- Leads molten polyethylene from a screen changer to a die plate, and carries the heater for the die.
- Datum: x = 0 on the changer's face, on the melt's axis.
- Changer: outlet 75, socket 110 across, just over 5 deep, with a sharp mouth.
- Die plate: 180 across, the same socket but with a 1 mm chamfer at its mouth, a melt room 68 across, holes on circles up to 56.
- Six M16 bolts on a 140 circle, two of them level with the axis, run from the die through this piece into the changer.
- Heater band: 180 bore, 70 wide, with two 20 mm holes below for the probes, at x 50 and 86. It has to fit between a frame that ends at x 23 and the cutter's wall at x 110.
- Two M8 probes, 16 long, from below.
- 160 to 200 °C, 200 bar.
- 120 a year.

Hot strength and pressure call for steel, and everything here is round, so I turn it from 42CrMo4 bar. The outside is 180 mm, to suit the band and match the die. The body is 115 mm long, which puts the die past the cutter's wall and leaves the band its room behind it.

A spigot at each end, 110 across and 5 long, centres the adapter in changer and die. At the changer, the spigot's foot has a groove 1 wide and 0.5 deep, with its 0.4 radius down inside. Without the groove, that radius would meet the socket's sharp mouth while the faces are still 0.26 apart, and melt at 200 bar could escape there. At the die, the chamfer clears the radius.

The channel narrows from 75 to 44 and opens again to 68 at the die, so that it covers the outer holes. The waist cuts the melt inside from about 0.5 to 0.28 litres, so less of it sits and scorches. Both cones are bored from their own end.

The six 17.5 holes pass outside the spigots. The probe holes, 20 deep at x 50 and 86, lie at the bottom between two bolts.

CAD program (OpenSCAD, mm):

```openscad
// Die adapter. x is counted along the whole machine: the changer's face, x = 0 in the brief, lies at 1980 here. z is up.

$fn = 180;

CLEAR_16 = 17.5;
PLAY = 0.05;
eps = 0.01;

function ring(diameter, count, start = 0) =
    [for (k = [0 : count - 1]) diameter / 2 * [cos(start + 360 * k / count), sin(start + 360 * k / count)]];

BORE = 75;
SPIGOT = 110;
SPIGOT_LENGTH = 5;
PROBE_DEPTH = 20;
DIE_D = 180;
ADAPTER_X = [1980, 2095];
DIE_SCREWS = ring(140, 6);
DIE_PROBES_X = [2030, 2066];
DIE_ROOM = 68;

start = ADAPTER_X[0];
end = ADAPTER_X[1];
spigot = SPIGOT - PLAY;
first = start - SPIGOT_LENGTH;
last = end + SPIGOT_LENGTH;

lead = 1;           // chamfer on the spigots
edge = 0.5;         // chamfer on the flange
root_radius = 0.4;  // fillet between spigot and flange
groove = [1, 0.5];  // width and depth, at the changer: sinks the fillet below the socket's sharp mouth

// Stands the z axis along x, with the sketch in (y, z).
module along_x() {
    rotate([90, 0, 90]) children();
}

// Revolves a profile of [place along the x axis, radius].
module turned(profile) {
    along_x()
        rotate_extrude()
            polygon([for (p = profile) [p[1], p[0]]]);
}

// Fillet at the foot of a shoulder, from the spigot up to the flange face.
// way is 1 where the flange begins and -1 where it ends; depth sinks the fillet into the spigot.
function root(place, way, depth = 0) =
    [for (a = [0 : 15 : 90])
        [place - way * root_radius * (1 - sin(a)), spigot / 2 - depth + root_radius * (1 - cos(a))]];

function reversed(points) = [for (k = [len(points) - 1 : -1 : 0]) points[k]];

module body() {
    turned(concat(
        [[first, 0], [first, spigot / 2 - lead], [first + lead, spigot / 2]],
        [[start - groove[0], spigot / 2], [start - groove[0] + groove[1], spigot / 2 - groove[1]]],
        root(start, 1, groove[1]),
        [[start, DIE_D / 2 - edge], [start + edge, DIE_D / 2]],
        [[end - edge, DIE_D / 2], [end, DIE_D / 2 - edge]],
        reversed(root(end, -1)),
        [[last - lead, spigot / 2], [last, spigot / 2 - lead], [last, 0]]
    ));
}

module bore() {
    turned([
        [first - eps, 0], [first - eps, BORE / 2], [first, BORE / 2],
        [start + 35, 22], [end - 35, 22],
        [last, DIE_ROOM / 2], [last + eps, DIE_ROOM / 2], [last + eps, 0]
    ]);
}

difference() {
    body();
    bore();

    for (spot = DIE_SCREWS)
        along_x()
            translate([spot[0], spot[1], start - eps])
                cylinder(d = CLEAR_16, h = end - start + 2 * eps);

    for (x = DIE_PROBES_X)
        translate([x, 0, -DIE_D / 2 - eps])
            cylinder(d = 8, h = PROBE_DEPTH + eps);
}
```
